- Fixed lower pivot of a scissor lift, one on each side of its base plate.
- Datum: the pivot axis, 80 mm above the base plate's top.
- Pin: 30 mm diameter, overhung. The arm it carries starts 2.5 mm outside the lug and is 25 mm thick.
- Worst load: 24 kN along the vehicle and 4 kN down, with the table at its lowest and its load to one side.
- On the inner face a round boss, 50 mm across and 25 mm long, lengthens the pin's seat to 50 mm. Behind the boss a cross tie, 70 mm high, joins both sides.
- The base plate offers 140 mm of length for the foot.
- Both pivots must lie in one line after welding.

The load runs along the plate's own plane, so a flat lug is strong where it needs to be. At the foot the moment is 24 kN × 80 mm = 1.9 kN m. A plate 25 mm thick and 110 mm long carries it at 38 MPa. At the pin the sides have narrowed to 75 mm, which leaves 22.5 mm of steel beside the hole. The top is 60 mm wide and ends 30 mm above the axis.

S355 plate is cut by laser and welded to the base, the boss and the tie. The foot's ends rise square for 10 mm before they taper, so the weld has a full edge.

Welding would pull a finished bore out of line. The 30 mm hole is therefore drilled and reamed through lug and boss together, once everything is welded.

The model, in OpenSCAD:

```openscad
// Base lug.

$fn = 96;

LIFT_BASE_Z = 58;
PIVOT_Z = 138;
SCISSOR_T = 25;
PIN_D = 30;
PIVOT_BOSS_L = 25;
PIN_SEAT = SCISSOR_T + PIVOT_BOSS_L;
eps = 0.01;

// An outline from its right half.
function both(half) = concat(
    half,
    [for (i = [len(half) - 1 : -1 : 0]) if (half[i][0] != 0) [-half[i][0], half[i][1]]]
);

// A seat for a pivot pin, cut in line through plate and boss once they are welded.
module pin_eye() {
    translate([-eps, 0, 0])
        rotate([0, 90, 0])
            cylinder(d = PIN_D, h = PIN_SEAT + eps);
}

module pivot_lug(height) {
    difference() {
        rotate([90, 0, 90])
            linear_extrude(SCISSOR_T)
                polygon(both([[55, -height], [55, 10 - height], [30, 30]]));
        pin_eye();
    }
}

pivot_lug(PIVOT_Z - LIFT_BASE_Z);
```
